Design the arm that carries one motor of a four-rotor research craft. Four are needed a year. Distances run outwards from the craft's centre.

- Hub: two flat plates grip the arm above and below, out to 42.5 mm. M2 bolts pass upright at 26 and 38 mm. The gap between the plates follows the arm's height, up to 15 mm.
- Motor: its plate lies on top of the arm, with upright M2 bolts at 195 and 209 mm. The plate's tail is 9 mm wide. Screw heads under the plate start at 220 mm.
- A leg fitting and a pair of braces each need a level M2 bolt, at 79 and 135 mm.
- Load: 6 N upwards on the motor's axis, at 230 mm.
- With 85 g on that axis and the hub held rigid, the arm must ring above 50 Hz.
- Mass: at most 15 g. The workshop cannot cut carbon fibre.

Stiffness decides this arm, not strength. To exceed 50 Hz with 85 g at 187.5 mm from the hub's edge, it needs I of about 260 mm4 in aluminium. A round 10 x 0.5 mm tube has 169 and gives the motor no flat. I take rectangular 7075-T6 tube on edge, 8 x 12 x 0.5 mm: I = 376 mm4, about 60 Hz and 10 g.

The 6 N load bends it 0.49 mm. At the bolt 38 mm out, stress is about 23 MPa with the hole taken off.

The tube is sawn 190 mm long, from 22 to 212 mm, so it holds both pairs of upright bolts and stops short of the motor's screws. All six holes are 2.1 mm, a close fit on M2, and are drilled in one jig from the inner end. The level holes lie at mid-height, where bending stress is lowest. Black anodising finishes it.

The model, in OpenSCAD:

```openscad
// Arm.

$fn = 96;

ARM_W = 8;
ARM_H = 12;
ARM_WALL = 0.5;
ARM_CORNER = 0.2;
ARM_FROM = 22;
ARM_TO = 212;
ARM_HOLE = 2.1;
BRACE_R = 132;
LEG_R = 72;
HUB_BOLT_R = [26, 38];
SADDLE_R = 202;
SADDLE_BOLT_X = 7;
KNOT_BOLT_X = 3;
SOCKET_BOLT_X = 7;
UPRIGHT_HOLES = concat(HUB_BOLT_R, [SADDLE_R - SADDLE_BOLT_X, SADDLE_R + SADDLE_BOLT_X]);
LEVEL_HOLES = [LEG_R + SOCKET_BOLT_X, BRACE_R + KNOT_BOLT_X];  // in the arm's neutral plane

eps = 1;

module profile() {
    difference() {
        offset(r = ARM_CORNER)
            square([ARM_W - 2 * ARM_CORNER, ARM_H - 2 * ARM_CORNER], center = true);
        square([ARM_W - 2 * ARM_WALL, ARM_H - 2 * ARM_WALL], center = true);
    }
}

module arm() {
    difference() {
        translate([ARM_FROM, 0, 0])
            rotate([90, 0, 90])
                linear_extrude(ARM_TO - ARM_FROM)
                    profile();
        for (x = UPRIGHT_HOLES)
            translate([x, 0, 0])
                cylinder(d = ARM_HOLE, h = ARM_H + 2 * eps, center = true);
        for (x = LEVEL_HOLES)
            translate([x, 0, 0])
                rotate([90, 0, 0])
                    cylinder(d = ARM_HOLE, h = ARM_W + 2 * eps, center = true);
    }
}

arm();
```
